Please design the pressure head of our deburring machine's three-plunger pump, 20 a year. Datum: the crankcase's front face on the middle plunger's axis, x forward, y to the left, z up.

- Plungers: Ø24 at y = 0 and ±110, reaching x = 117.5.
- Stuffing boxes: flange Ø75.9 × 10.03, then a sealed spigot Ø39.96 to x = 39.8.
- Crankcase threads: M20 at y = ±55 and ±162, z = ±40.
- Valves: for each plunger, suction below and delivery above. Cartridges Ø36 × 40 sit behind plugs Ø36 × 65 with M42 × 2 threads. Each plug has a Ø31 neck, 19 wide, at z = ±73.
- Side face at y = −185: G1 suction hose at x = 145, z = −73; valve block inlet at x = 145, z = 73, with M12 screws at x = 145 ± 30, z = 78 ± 13.

Water with rust inhibitor pulses up to 760 bar, 427 times a minute.

Pulsing pressure in crossing bores decides this part. I mill it to 200 × 370 × 250 mm from a forged block of 420 stainless, 5 mm larger on every side, bought quenched and tempered so that no heat treatment distorts the bores afterwards. Round a Ø36 valve bore, 23 mm from a bolt hole, the wall sees about 76 · (82² + 36²)/(82² − 36²) = 112 MPa. Where bores cross it is several times higher, which is still to be tested.

- Plunger bores are Ø26. The Ø20 throat between the valves starts at x = 135, 17.5 mm beyond the plunger's reach.
- Valve bores enter 105 mm from top and bottom, and leave shoulders for the cartridges.
- The suction gallery is Ø25, the delivery gallery Ø14. Rings of Ø58 and Ø40 round the plug necks keep their area: 2 · (13.5 · 19 + 11 · 7) = 667 mm² against 491, and 2 · 4.5 · 19 = 171 against 154. The Ø58 rings are 26 mm wide: if they were only as wide as the necks, 19 mm, the Ø25 gallery would stand out 3 mm on both sides, and its edges could cut the suction cartridges' O-rings. The 0.5 mm to spare on each side is for the drift of the long drill.
- Recesses 10 mm deep make the head clamp the 10.03 mm flanges.
- Chamfers of 1.5 mm lead the O-rings in.

The part in build123d (millimetres):

```python
"""Pump head.

The origin lies on the crank's axis, 640 behind the crankcase's front face, with x backward, y to the right and z up:
the brief's x is -640 - x, and its y is -y.
"""

import math
from build123d import *

CYLINDER_YS = (-110, 0, 110)
CASE_FRONT = -640
HEAD_L, HEAD_W, HEAD_H, VALVE_X, GALLERY_Z = 200, 370, 250, -785, 73
UP = (0, 0, 1)
DOWN = (0, 0, -1)
LEFT = (-1, 0, 0)
RIGHT = (1, 0, 0)
BACK = (0, 1, 0)
CUT = Mode.SUBTRACT
HERE = Location()
WAYS = {"X": RIGHT, "Y": BACK, "Z": UP}


def facing(point, way, across=None):
    """A place whose z points along way, and whose x along across."""
    return Plane(point, x_dir=across or (BACK if abs(way[0]) > 0.99 else RIGHT), z_dir=way).location


def within(frames, places):
    return [frame * place for frame in frames for place in places]


def way_of(place, way=UP):
    return [round(v, 5) + 0.0 for v in (place * Pos(*way)).position - place.position]


def sketch(axis, corners, level=0):
    """A face square to the axis, from corners (u, v) or (u, v, radius): X has y, z; Y has x, z; Z has x, y."""
    points = [Vector({"X": (level, *c[:2]), "Y": (c[0], level, c[1]), "Z": (*c[:2], level)}[axis]) for c in corners]
    turns = []
    for k, (corner, p) in enumerate(zip(corners, points)):
        if len(corner) < 3 or not corner[2]:
            turns.append((p,))
            continue
        a, b = (points[k - 1] - p).normalized(), (points[(k + 1) % len(points)] - p).normalized()
        half = math.acos(a.dot(b)) / 2
        reach = corner[2] / math.tan(half)
        turns.append((p + a * reach, p + (a + b).normalized() * (corner[2] / math.sin(half) - corner[2]), p + b * reach))
    edges = []
    for before, turn in zip(turns[-1:] + turns, turns):
        if (turn[0] - before[-1]).length > 1e-5:
            edges.append(Edge.make_line(before[-1], turn[0]))
        if len(turn) == 3:
            edges.append(Edge.make_three_point_arc(*turn))
    return Face(Wire(edges))


def prism(axis, corners, start, end, mode=Mode.ADD, at=HERE):
    extrude(at * sketch(axis, corners, start), end - start, dir=way_of(at, WAYS[axis]), mode=mode)


def turned(profile, mode=Mode.ADD, at=HERE):
    """Revolves a closed profile of (radius, z) about the z of a place."""
    add(at * Solid.revolve(sketch("Y", profile), 360, Axis.Z), mode=mode)


def stepped(start, steps, bore=0, mode=Mode.ADD, at=HERE):
    """A shaft or sleeve from z = start through steps of (diameter, z at which it ends)."""
    profile, z = [(bore / 2, start)], start
    for d, end in steps:
        profile += [(d / 2, z), (d / 2, end)]
        z = end
    turned([*profile, (bore / 2, z)], mode, at)


def drill(places, d, depth, start=0):
    """Holes that run down the z of each place, from start to depth under it. A tapped hole has its thread's diameter."""
    bit = Solid.make_cylinder(d / 2, depth - start, Plane((0, 0, -depth)))
    add([place * bit for place in places], mode=CUT)


def tap(places, size, depth, start=0):
    """Blind threads, with the core hole three pitches deeper. size: a metric diameter, or (diameter, pitch)."""
    d, pitch = size if isinstance(size, tuple) else (size, PITCHES[size])
    drill(places, d, depth, start)
    drill(places, core_hole(d, pitch), depth + 3 * pitch, start)


def core_hole(d, pitch):
    return round(d - pitch + 0.01, 1) if d - pitch < 13 else round((d - pitch) * 2) / 2


def rect(w, h, r=0, u=0, v=0):
    return [(u + a * w / 2, v + b * h / 2, r) for a, b in ((-1, -1), (1, -1), (1, 1), (-1, 1))]


PITCHES = {5: 0.8, 6: 1, 8: 1.25, 10: 1.5, 12: 1.75, 16: 2, 20: 2.5}
G_ONE = (33.25, 2.309)
BLOCK_Y = HEAD_W / 2 + 40
CYLINDERS = [facing((CASE_FRONT, y, 0), LEFT) for y in CYLINDER_YS]
HEAD_EYE = Pos(CASE_FRONT - 70, 55, HEAD_H / 2)
CYLINDER_BORE = [(76, 10), (40, 40), (26, CASE_FRONT - VALVE_X + 14)]
VALVE_D, VALVE_L, VALVE_THROAT, SUCTION_D, DELIVERY_D, GALLERY_L = 36, 40, 20, 25, 14, 295
PLUG_L = HEAD_H / 2 - VALVE_THROAT - VALVE_L
HEAD_BOLTS = [facing((CASE_FRONT - HEAD_L, y, z), LEFT) for y in (-162, -55, 55, 162) for z in (-40, 40)]
VALVE_BORES = [facing((VALVE_X, y, s * HEAD_H / 2), (0, 0, s)) for s in (1, -1) for y in CYLINDER_YS]
SUCTION_PORT = facing((VALVE_X, HEAD_W / 2, -GALLERY_Z), BACK)
BLOCK_BOLTS = [facing((x, BLOCK_Y + 10, z), BACK) for x, z, _ in rect(60, 26, 0, VALVE_X, 78)]
GALLERY_RINGS = [[(u, s * (GALLERY_Z + z)) for u, z in ((17, half), (r, half), (r, -half), (19.5, -half), (17, -half - 2.5))]  # round the plugs, with a lead-in for the valves' seals:
                 for s, r, half in ((-1, 29, 13), (1, 20, 9.5))]  # each gallery keeps its area, and is narrower than its rings, so that no O-ring is pushed over its mouth
PLUG_THREAD = (42, 2)
LEAD_IN, SEAL_MOUTHS = 1.5, [(within(VALVE_BORES, [Pos(0, 0, -28)]), VALVE_D),
                             (within(CYLINDERS, [facing((0, 0, CYLINDER_BORE[0][1]), DOWN)]), CYLINDER_BORE[1][0])]  # where O-rings enter
rings = True

with BuildPart() as part:
    prism("X", rect(HEAD_W, HEAD_H), CASE_FRONT - HEAD_L, CASE_FRONT)
    for cylinder in CYLINDERS:
        stepped(0, CYLINDER_BORE, mode=CUT, at=cylinder)
    drill(VALVE_BORES[:3], VALVE_THROAT, HEAD_H)
    drill(VALVE_BORES, VALVE_D, PLUG_L + VALVE_L)
    tap(VALVE_BORES, PLUG_THREAD, 22)
    for mouths, d in SEAL_MOUTHS:
        for mouth in mouths:
            turned([(0, 0), (d / 2 + LEAD_IN, 0), (d / 2, -LEAD_IN), (0, -LEAD_IN)], CUT, mouth)
    drill([SUCTION_PORT], SUCTION_D, GALLERY_L)
    for y in CYLINDER_YS * rings:
        for section in GALLERY_RINGS:
            turned(section, CUT, Pos(VALVE_X, y))
    tap([SUCTION_PORT], G_ONE, 20)  # G1 port
    drill([facing((VALVE_X, HEAD_W / 2, GALLERY_Z), BACK)], DELIVERY_D, GALLERY_L)
    drill(HEAD_BOLTS, 22, HEAD_L)
    tap(BLOCK_BOLTS, 12, 74)
    tap([HEAD_EYE], 16, 31)  # for an eye bolt

result = part.part
```
